- Lets a fitter see whether a shaft is turning, and which way, without removing the guard. It also admits the cooling air that a weight on the shaft draws in.
- Datum: the inner surface of the guard's steel face.
- Opening in the face: 160 mm in diameter, centred on the shaft. The window lies behind it. Vent holes in the face begin at a radius of 183 mm.
- Turning parts behind the datum: screw heads at 14 mm, out to 40 mm radius; a disc at 24 mm, out to 65 mm radius; a weight's hub at 42 mm beyond that. No finger may reach them.
- Guard and window shake at up to 5.2 g, 16 times a second.
- Outdoors, with rain, stone dust and temperature swings of 40 K.
- Yearly need: 40.

See-through, finger-proof and open to air: I get all three from one disc of polycarbonate, which takes knocks and shaking without cracking as readily as glass or acrylic. It is routed from 6 mm sheet, so 40 a year need no mould. The sheet must be UV-protected, with the protected side outward, since plain polycarbonate yellows and turns brittle in sunlight. The 6 mm and a 2 mm layer of glue leave 6 mm to the screw heads.

At 200 mm across, it overlaps the 160 mm opening by 20 mm all round. That ring takes an elastic glue. The disc weighs 0.21 kg, so at 5.2 g it pulls with 0.21 x 51 = 11 N on 11,300 mm² of joint. The glue must stretch, because over 40 K the plastic grows about 200 x 53e-6 x 40 = 0.4 mm more than the steel. That is 0.2 mm at each edge, so the glue is laid 2 mm thick and shears by a tenth of its thickness.

Air enters through four curved slots, 6.35 mm wide, each spanning 70 degrees at 76 mm radius. Together they open about 25 cm². They lie beyond the turning disc's rim, where the next face is 42 mm in, and leave the middle clear.

The part in CadQuery (millimetres):

```python
"""Guard window."""

import math

import cadquery as cq

WINDOW_D, WINDOW_T = 200, 6  # behind the opening in the guard's face, on elastic glue
WINDOW_SLOTS, WINDOW_SLOT_R, WINDOW_SLOT_W, WINDOW_SLOT_ARC = 4, 76, 6.35, 70  # where the air enters


def polar(radius, angle):
    a = math.radians(angle)
    return radius * math.cos(a), radius * math.sin(a)


inner = WINDOW_SLOT_R - WINDOW_SLOT_W / 2
outer = WINDOW_SLOT_R + WINDOW_SLOT_W / 2

slot = (
    cq.Workplane("XY")
    .moveTo(outer, 0)
    .threePointArc(polar(outer, WINDOW_SLOT_ARC / 2), polar(outer, WINDOW_SLOT_ARC))
    .tangentArcPoint(polar(inner, WINDOW_SLOT_ARC), relative=False)
    .threePointArc(polar(inner, WINDOW_SLOT_ARC / 2), (inner, 0))
    .tangentArcPoint((outer, 0), relative=False)
    .close()
    .extrude(-WINDOW_T)
)

result = cq.Workplane("XY").circle(WINDOW_D / 2).extrude(-WINDOW_T)
for i in range(WINDOW_SLOTS):
    result = result.cut(slot.rotate((0, 0, 0), (0, 0, 1), i * 360 / WINDOW_SLOTS))
```
